The on-off switch of a small quadcopter sits on a circuit board well below the roof, and a finger must reach it. Heights are from the board's upper face: the switch's plunger is 1.8 mm in diameter, ends at 5.0 mm and travels 0.2 mm; the roof's outside is at 11.2 mm, with a round hole of about 5.5 mm over the plunger and a collar round it that ends at 9.0 mm. The roof is lowered over this part during assembly, so it has to stand up by itself until then, must not fall out afterwards, and must never hold the switch down; 200,000 a year.

Standing up alone means gripping the plunger. A socket 2 mm deep has three flats that crush slightly on the 1.8 mm plunger, so it holds despite moulding scatter, and a lead-in helps to find it.

A 5 mm head passes the roof's hole with about 0.25 mm all round and stands 0.9 mm proud, enough for a fingertip and for the 0.2 mm of travel. A 7 mm flange below the collar keeps the button in. Its top is at 8.6 mm, 0.4 mm short of the collar: if the two touched, the roof would press the switch for good, and this gap is there to take up the tolerances of board, switch and roof.

It is moulded in ABS, gated on the flange's edge, where the mark stays hidden. A thin core runs up from the socket to 1 mm below the top, so that the thick head doesn't sink.

CAD program (CadQuery, mm):

```python
"""Power button. It is pressed onto the switch's plunger, and stands there while the upper body is lowered over it.

The board's upper face is z = 31, and the plunger's axis is x = y = 0."""

import math
import cadquery as cq

WALL = 1.0
DRAFT = 0.7
CRUSH = 0.09
ROOF_ROWS = [  # y, height of the crest, its half width, height at 28 from the middle
    (-54, 43.7, 10, 39.8), (-40, 45.2, 11, 40.2), (-20, 45, 11, 38.2), (3, 42.3, 9.5, 30), (24, 39, 9, 27), (42, 34.5, 8.5, 23)]
BOARD_T = 0.8
MAIN_Z = 30.2
BUTTON_Y = 4
BUTTON_D = 5
BUTTON_FLANGE = 39.6
SWITCH_H = 5
PLUNGER_D, BUTTON_GRIP = 1.8, 2


def lean(height, draft=DRAFT):
    return abs(height) * math.tan(math.radians(draft))


def cone(d0, d1, z0, z1):
    return cq.Solid.makeCone(d0 / 2, d1 / 2, abs(z1 - z0), cq.Vector(0, 0, z0), cq.Vector(0, 0, z1 - z0))


def boss(d, tip, root):
    """d across at its tip, and thicker toward its root; also the core pin of a drafted hole."""
    return cone(d, d + 2 * lean(root - tip), tip, root)


def mouth(d, z, way):
    """The lead-in of a hole that starts at z and runs up (1) or down (-1)."""
    return cone(d + 0.7, d - 0.1, z - 0.05 * way, z + 0.35 * way)


def eased(rows, at):
    """The row at that station, on curves through the given rows that don't overshoot them."""
    rates = [[(v - u) / (b[0] - a[0]) for u, v in zip(a, b)] for a, b in zip(rows, rows[1:])]
    inner = [[2 * p * q / (p + q) if p * q > 0 else 0 for p, q in zip(a, b)] for a, b in zip(rates, rates[1:])]
    slopes = [rates[0], *inner, rates[-1]]
    k = max(i for i in range(len(rows) - 1) if i == 0 or rows[i][0] <= at)
    h = rows[k + 1][0] - rows[k][0]
    t = (at - rows[k][0]) / h
    return [(1 + 2 * t) * (1 - t) ** 2 * a + t * (1 - t) ** 2 * h * p + t * t * (3 - 2 * t) * b + t * t * (t - 1) * h * q
            for a, b, p, q in zip(rows[k], rows[k + 1], slopes[k], slopes[k + 1])]


def crush_seat(d, z0, z1):
    """What is pressed in crushes three flats, which takes up the moulding's scatter without bursting the socket."""
    base = cq.Workplane("XY", origin=(0, 0, z0))
    flats = base.polygon(3, 2 * (d - CRUSH)).extrude(z1 - z0)
    return base.circle(d / 2 + 0.01).extrude(z1 - z0).intersect(flats)


def roof_z(y):
    return eased(ROOF_ROWS, y)[1]


SWITCH_Z = MAIN_Z + BOARD_T

r, top, seat, under = BUTTON_D / 2, roof_z(BUTTON_Y) + 0.9, SWITCH_Z + SWITCH_H, BUTTON_FLANGE - WALL
stem, foot = PLUNGER_D / 2 + WALL, seat - BUTTON_GRIP

result = (
    cq.Workplane("XZ")
    .polyline([(0, foot), (stem, foot), (stem + 0.06, under), (r + 1, under), (r + 1, BUTTON_FLANGE),
               (r + 0.05, BUTTON_FLANGE), (r, top - 0.6), (r - 0.6, top), (0, top)])
    .close()
    .revolve(360, (0, 0, 0), (0, 1, 0))
    .cut(crush_seat(PLUNGER_D, foot, seat))
    .cut(cq.Workplane(obj=mouth(PLUNGER_D - 0.3, foot, 1)))
    .cut(cq.Workplane(obj=boss(1.1, top - WALL, seat)))
)
```
